A 2.5 kW servo motor drives one wrist axis of a robot through a spur pair. Your part is the gear on the motor's shaft. Zero is the motor's flange; sizes run along the shaft.

The shaft is Ø22 with an 8 × 7 key, from 7 to 55 mm, and has an M8 thread in its end. The mating wheel has 51 teeth, module 2, lies 90 mm away and spans 88 to 104 mm. On the wheel's own axis, nearer the motor, a second wheel of Ø94 spans 58 to 74 mm. The motor must slide straight out past it, through an opening in the housing that is Ø110 round the motor's pilot and Ø104 behind it. The front wall is at 131 mm.

Torque is 10 N m rated, 24 N m at peak, at up to 3,000 rpm, reversing, in grease. Make 200 a year.

At module 2 and 90 mm, a wheel of 51 teeth leaves 39 for the pinion. Its outside is Ø82. That leaves 90 − 41 − 47 = 2 mm past the second wheel when the motor is drawn out, and it clears the opening's Ø104.

The shaft ends 33 mm short of the mating wheel, so the gear stands on a Ø40 hub that carries it forward. The teeth are 18 mm wide, 1 mm past the wheel on each side. At peak they push with 24 / 0.039 = 620 N.

Their ends have a 1 mm chamfer, because the pinion slides into mesh blind as the motor goes in.

The Ø22 bore and its broached keyway run right through. A washer on the far end and a long M8 screw into the shaft hold the pinion. It is turned and hobbed from 16MnCr5 and case-hardened, then the bore is ground.

The part in CadQuery (millimetres):

```python
"""Pinion 4."""

from math import acos, cos, radians, sin, tan
import cadquery as cq

LEAD = 1  # a chamfer on the ends of teeth that slide into mesh
BOX_BACK = -40
MODULE, BACKLASH, FACE = 2, 0.06, 16  # each gear's share of the backlash; the flanks are hobbed and not ground after hardening
PINION_TEETH = 39
GEAR_AT = 128
KEY = (8, 7, 4)  # DIN 6885: wide, high, sunk
SHAFT = 22  # of the motor
SHAFT_SHOULDER = 7
HUB = 40
CHAMFER = 0.5


def tooth_angle(module, teeth, radius, play=BACKLASH):
    """Half a 20 degree involute tooth's angle at that radius."""
    pitch, pressure = module * teeth / 2, radians(20)
    there = acos(min(1, pitch * cos(pressure) / radius))
    return radians(90 / teeth) - play / 2 / pitch + tan(pressure) - pressure - tan(there) + there


def flank(module, teeth, play=BACKLASH):
    pitch = module * teeth / 2
    return [(r, tooth_angle(module, teeth, r, play)) for r in (pitch - 1.25 * module, pitch, pitch + module)]


def spot(radius, angle):
    return (radius * cos(angle), radius * sin(angle))


def toothed(sketch, teeth, side):
    """A gear's outline from three points (radius, half angle) of a flank; a tooth lies on +x."""
    step = radians(360 / teeth)
    (root, wide), (middle, half), (tip, land) = side
    sketch = sketch.moveTo(*spot(root, -wide))
    for k in range(teeth):
        at = k * step
        sketch = (
            sketch
            .threePointArc(spot(middle, at - half), spot(tip, at - land))
            .threePointArc(spot(tip, at), spot(tip, at + land))
            .threePointArc(spot(middle, at + half), spot(root, at + wide))
            .threePointArc(spot(root, at + step / 2), spot(root, at + step - wide))
        )
    return sketch.close()


low, high = GEAR_AT + BOX_BACK - 1, GEAR_AT + BOX_BACK + FACE + 1  # of the teeth
first = SHAFT_SHOULDER
tip, bore, hub = MODULE * (PINION_TEETH + 2) / 2, SHAFT / 2, HUB / 2

# Blank with its hub and bore
wheel = (
    cq.Workplane("XZ")
    .polyline([
        (bore + CHAMFER, first),
        (hub - CHAMFER, first),
        (hub, first + CHAMFER),
        (hub, low),
        (tip - LEAD, low),
        (tip, low + LEAD),
        (tip, high - LEAD),
        (tip - LEAD, high),
        (bore + CHAMFER, high),
        (bore, high - CHAMFER),
        (bore, first + CHAMFER),
    ])
    .close()
    .revolve(360, (0, 0, 0), (0, 1, 0))
)

# Tooth gaps
ring = cq.Workplane("XY").workplane(offset=low).circle(MODULE * (PINION_TEETH + 4) / 2)
gaps = toothed(ring, PINION_TEETH, flank(MODULE, PINION_TEETH)).extrude(high - low)
wheel = wheel.cut(gaps)

# Keyway
keyway_top = bore + KEY[1] - KEY[2] + 0.3
keyway = (
    cq.Workplane("XY")
    .workplane(offset=first)
    .center(keyway_top / 2, 0)
    .rect(keyway_top, KEY[0])
    .extrude(high - first)
)

result = wheel.cut(keyway)
```
